Link a servo arm to an aileron's horn on a drone. The two ball centres are 78 mm apart with both at neutral, and the length must be adjustable by a turn or so to set the neutral.

At each end sits a bought ball link with an M2 female thread. Measured from its ball's centre, the link's body ends at 15 mm, and its thread runs in to 6.5 mm. An M2 nut, 1.6 mm thick, locks each link. The servo stalls at 0.6 N m on a 13 mm arm that swings 30° each way, so the rod sees up to 54 N in push and pull. It lies in the open air above the wing, in sun and dew. Two per aircraft make 12,000 a year.

The links fix the thread at M2, so plain 2 mm wire is the simplest rod: cut off and threaded at both ends, with no joints. Stainless steel 304 needs no coating in the open.

Each end of the rod is first set 8 mm from its ball's centre, so that it can still go 1.4 mm further in before its nut runs out of thread. The length is 78 − 2 × 8 = 62 mm. Each thread is 10 mm long: 7 lie in the link, 1.6 take the nut, and 1.4 are left for adjustment.

Push is the case to check, as a thin rod can buckle. Between balls 78 mm apart, π² × 193,000 × 0.785/78² gives about 245 N, over four times the 54 N of a stalled servo. At the thread's core, 1.5 mm across, the stress is only 31 MPa. The rod stays straight, because any bend would make it flex under load and blur the aileron's position.

CAD program (build123d, mm):

```python
"""Aileron pushrod."""

from build123d import *

AILERON_AT = (554, 395, 97)
AILERON_SKEW = 4.8
AILERON_SERVO, AILERON_ARM, AILERON_EYE = (-78, 202, 9), 13, (0, 19)  # from the hinge line
ARM_FACE = 2.5
ARM_THICK = 2
BALL_LONG = 6
ROD_INSET = 8
ROD_D = 2
AILERON_LINE = Location(AILERON_AT, (0, 0, AILERON_SKEW))
AILERON_HORN_Y = AILERON_SERVO[1] + ARM_FACE
AILERON_BALLS = [(AILERON_LINE * Pos(x, AILERON_HORN_Y + ARM_THICK + BALL_LONG / 2, z)).position for x, z in ((AILERON_SERVO[0], AILERON_SERVO[2] + AILERON_ARM), AILERON_EYE)]


def pushrod_length(balls):
    return round((balls[1] - balls[0]).length) - 2 * ROD_INSET


balls = AILERON_BALLS

with BuildPart() as wire:
    Cylinder(ROD_D / 2, pushrod_length(balls))

result = wire.part
```
